Job: close the rear of a grapple's rotator housing against rubble, and come off quickly when a fitter needs the motor behind it.

Interfaces, with heights from the ring flange and widths from the housing's middle:

- Two side walls, each 20 mm thick with outer faces at ±212, end in one upright plane. Their ends run from height 42 to 192.
- Each end has two tapped M10 holes at ±202, at heights 70 and 155.
- The screws stand on lock washers of 16.6 mm outside diameter.
- A plate closes the housing above. Its underside is at height 192 over the wall ends and falls rearward at 14 degrees.
- The ring flange is the housing's floor, with its top at height 0. Its round edge reaches 5 mm behind the wall ends in the middle, but stops 48 mm short of them at the walls' inner faces. There the walls' undersides stand 25 to 42 mm above the floor's level.

Stones roll against the cover: count on 1 kN in the middle. Outdoor use; sixty a year.

This is a flat plate, so laser cutting gives the whole shape and no bend is needed. I use S355, painted.

Thickness follows from the push. Over the 384 mm between the walls, 1 kN in the middle bends the 178 mm high plate to 51 MPa at 8 mm. At 3 mm it would reach about 360 MPa, just over the steel's yield point of 355 MPa, and any harder knock would leave a dent.

The plate is 436 mm wide, 6 mm past each wall, so the wall ends are covered. It starts at height 5 and stops at 183. That leaves 7 mm under the plate above at the cover's rear face, room to tip the cover out.

If the plate ended level with the walls, at height 42, a slot 42 mm high would stay open above the flange, and stones of up to 40 mm could roll in. So it reaches down to 5 mm above the flange.

That alone leaves a hole at each rear corner, where the round flange stops up to 48 mm short of the plate and the wall's underside is 25 to 42 mm up. No flat cover closes it, so I ask two changes of the housing's designer: both walls come down to height 5 there, and in each corner a 10 mm plate, flush with the flange's top and welded to its edge from below, carries the floor out to the wall's end and outer face. Until the housing has both, stones can still get in at the corners.

Four 11 mm holes give the M10 screws 1 mm of play for welded walls that are never quite true. Their centres are 16 mm from the edge, so the washers sit fully on the plate. Corners have a radius of 8 mm.

CAD program (build123d, mm):

```python
"""Rear cover, drawn lying flat: x runs across from the housing's middle, y is the height from the ring flange, z the thickness."""

from build123d import *

WALL_Y = 212
WALL_T = 20
COVER_T = 8
REAR_COVER_BOTTOM, REAR_COVER_TOP, REAR_SCREW_Z = 5, 183, (70, 155)  # the lower edge stands just clear of the flange, to keep stones out

with BuildPart() as cover:
    with BuildSketch():
        with Locations((0, (REAR_COVER_BOTTOM + REAR_COVER_TOP) / 2)):
            RectangleRounded(2 * WALL_Y + 12, REAR_COVER_TOP - REAR_COVER_BOTTOM, 8)
        with Locations(*((side * (WALL_Y - WALL_T / 2), z) for side in (-1, 1) for z in REAR_SCREW_Z)):
            Circle(5.5, mode=Mode.SUBTRACT)
    extrude(amount=COVER_T)

result = cover.part
```
